- Hinge pin of a spring-opened antenna whip on a satellite. The whip swings 135° once in orbit, after some bench tests and months of storage.
- Datum: middle of the whip's eye, x along the pin.
- Brass eye: x −1.25 to 1.25, bore 2.0; it turns on this part.
- Aluminium inner lug: x −3.1 to −1.35, bore 2.0.
- Aluminium outer lug: x 6.85 to 8.6, bore 2.5. This part goes in from this side.
- Between eye and outer lug lies a torsion spring round a loose sleeve, bore 2.45, length 5.2. This part must carry the sleeve and keep the eye from drifting toward the spring.
- The spring pushes sideways with about 3 N; the whip adds 0.6 N at 15 g.
- It must not work loose in vibration.
- Eight a year.

Since the pin enters from one side, its diameters rise toward that side. Each step does a job:

- **Journal, 1.95, from x −3.1 to 1.35:** lets the eye turn freely on it, and slides into the inner lug's 2.0 bore.
- **Arbor, 2.4:** passes the outer lug's 2.5 bore and carries the sleeve with 0.05 play. Its shoulder at x 1.35 stops the eye with 0.1 to spare.
- **Seat, 2.52, from x 6.85 to 8.6:** presses into the outer lug with 0.02 interference, so no clip or thread is needed.

A taper 0.3 long leads the seat into its bore, and the tip is chamfered 0.3 to find the eye. Both ends finish flush with the lugs.

The forces are a few newtons, so function sets the sizes. Stainless 303 resists corrosion in storage and turns well. All three diameters come from one chucking, and the seat is then ground, because a 0.02 press fit needs it.

The part in CadQuery (millimetres):

```python
"""Whip pin, drawn along z, which is the brief's x; z = 0 is the middle of the eye. Journal, spring arbor and press seat; the arbor's shoulder keeps the whip's eye in place."""

import cadquery as cq

LEAD_IN = 0.3
WHIP_SPRING = dict(wire=0.4, radius=2.2, turns=9, apart=180, length=5.6)
HOLDER_EYE = 2.5
LUG_T = 1.75
EYE_PLAY = 0.1
EYE_SIDE = HOLDER_EYE / 2 + EYE_PLAY
CLEVIS_X = (-EYE_SIDE - LUG_T, HOLDER_EYE / 2 + WHIP_SPRING["length"] + LUG_T)
PIN_D = 1.95
PIN_ARBOR = 2.4
PIN_SEAT = 2.5
PRESS = 0.02
PIN_PROFILE = [(PIN_D - 2 * LEAD_IN, CLEVIS_X[0]), (PIN_D, CLEVIS_X[0] + LEAD_IN), (PIN_D, EYE_SIDE), (PIN_ARBOR, EYE_SIDE), (PIN_ARBOR, CLEVIS_X[1] - LUG_T - LEAD_IN),
               (PIN_SEAT + PRESS, CLEVIS_X[1] - LUG_T), (PIN_SEAT + PRESS, CLEVIS_X[1])]
profile = [(0, CLEVIS_X[0]), *PIN_PROFILE, (0, CLEVIS_X[1])]

result = (
    cq.Workplane("XZ")
    .polyline([(d / 2, z) for d, z in profile])
    .close()
    .revolve(360, (0, 0, 0), (0, 1, 0))
)
```
